This plate is the floor of a small quadcopter: it closes the joint of the four arms from below and carries the video equipment ahead of them. From the centre of the arm joint, with the nose toward -x, M3 screws pass up at (±30.5, ±30.5) mm and at 31.5 mm out on both axes, and into two 5 mm posts at (-86, ±12.5). A video unit 29 mm square, which needs cooling air, takes M2 screws on a 20 mm square centred at x -51.5, and a 49 × 38 mm circuit board must fit inside the arm joint. Propeller discs 127 mm across turn about (±83, ±83). In a hard landing the arm ends press down with 85 N beside each of two axis screws, and the nose equipment with 5 N at x -64. It flies outdoors; 500 are needed a year.

The plate has to join many points at little mass, and its loads are small or pass straight into screws. The 85 N presses land beside screw heads, so they hardly bend the plate. The nose load bends it where the nose meets the ring, at x -34: 5 × 30 = 150 N·mm on a section 31 mm wide and 1 mm thick is 29 MPa. 1 mm 7075 sheet is ample, and anodising suits outdoor use.

It is laser-cut flat, with every feature a through cut. The ring has a 52 mm square opening with 7 mm corners, which leaves 1.5 mm at each end of the 49 mm board. Ears at the corners carry the grip outward along the arms. The nose is 31 mm wide and stays 4 mm clear of the propeller discs. Two half-moon vents let air reach the video unit.

The model, in FreeCAD:

```python
"""Bottom plate."""

import math
import FreeCAD as App
import Part
from FreeCAD import Vector

BOTTOM_T = 1
CORNER, MID_SIDE = 30.5, 31.5  # screw places from the centre
OPENING, OPENING_R = 52, 7
RING_SIDE, RING_EAR, RING_BUMP = 34, 41.5, 36
NOSE_X, NOSE_Y, NOSE_HALF = -86, 12.5, 15.5  # nose standoffs, and half the nose's width
M3_CLEAR = 3.2
M2_CLEAR = 2.2
VIDEO_X = -51.5
VIDEO_HOLES = 20
ANTENNA_X = -73


def turned(x, y, angle):
    a = math.radians(angle)
    return x * math.cos(a) - y * math.sin(a), x * math.sin(a) + y * math.cos(a)


def mirrored(corners):
    """The corners of the other half of an outline, in running order."""
    return [(x, -y, r) for x, y, r in reversed(corners)]


def outline(corners):
    """A face through corners (x, y, radius)."""
    points = [Vector(x, y, 0) for x, y, r in corners]
    arcs = []
    for i, (x, y, r) in enumerate(corners):
        p = points[i]
        a = (points[i - 1] - p).normalize()
        b = (points[(i + 1) % len(points)] - p).normalize()
        angle = a.getAngle(b) / 2
        length = r / math.tan(angle)
        middle = p + (a + b).normalize() * (r / math.sin(angle) - r)
        arcs.append((p + a * length, middle, p + b * length))
    edges = []
    for i, (start, middle, end) in enumerate(arcs):
        edges.append(Part.LineSegment(arcs[i - 1][2], start).toShape())
        edges.append(Part.Arc(start, middle, end).toShape())
    return Part.Face(Part.Wire(edges))


def square(pitch, x=0):
    return [(x + i * pitch / 2, j * pitch / 2) for i, j in ((1, 1), (-1, 1), (-1, -1), (1, -1))]


CORNERS = square(2 * CORNER)
MID_SIDES = [turned(MID_SIDE, 0, a) for a in (0, 90, 180, 270)]
NOSE_POSTS = [(NOSE_X, NOSE_Y), (NOSE_X, -NOSE_Y)]
RING_QUARTER = [(RING_BUMP, 0, 6), (RING_SIDE, 6, 8), (RING_SIDE, 18, 30), (RING_EAR, RING_EAR, 6), (18, RING_SIDE, 30), (6, RING_SIDE, 8)]
RING = [(*turned(x, y, a), r) for a in (0, 90, 180, 270) for x, y, r in RING_QUARTER]
NOSE_END = [(NOSE_X - 3, NOSE_HALF, 3), (NOSE_X - 3, 10, 2.2), (NOSE_X + 4, 6.5, 7)]


def nose_windows():
    """Two half-moon vents at the video unit and, ahead of it, two triangles that save mass; the quadcopter's top plate has the same triangles, and an antenna is tied there at ANTENNA_X."""
    vent = [(VIDEO_X - 7, 2, 1.1), (VIDEO_X + 7, 2, 1.1), (VIDEO_X + 3.5, 7.5, 5), (VIDEO_X - 3.5, 7.5, 5)]
    triangle = [(ANTENNA_X, 0.6, 1.1), (ANTENNA_X + 6.5, 7.5, 1.1), (ANTENNA_X - 6.5, 7.5, 1.1)]
    return [outline(c) for half in (vent, triangle) for c in (half, mirrored(half))]


half = [*RING[1:10], (-33, NOSE_HALF, 5), *NOSE_END]
plate = outline([RING[0], *half, *mirrored(half)]).extrude(Vector(0, 0, BOTTOM_T))
opening = outline([(x, y, OPENING_R) for x, y in square(OPENING)])
cuts = [face.extrude(Vector(0, 0, BOTTOM_T)) for face in (opening, *nose_windows())]
for x, y in (*CORNERS, *MID_SIDES, *NOSE_POSTS):
    cuts.append(Part.makeCylinder(M3_CLEAR / 2, BOTTOM_T, Vector(x, y, 0)))
for x, y in square(VIDEO_HOLES, VIDEO_X):
    cuts.append(Part.makeCylinder(M2_CLEAR / 2, BOTTOM_T, Vector(x, y, 0)))

result = plate.cut(cuts)
Part.show(result)
```
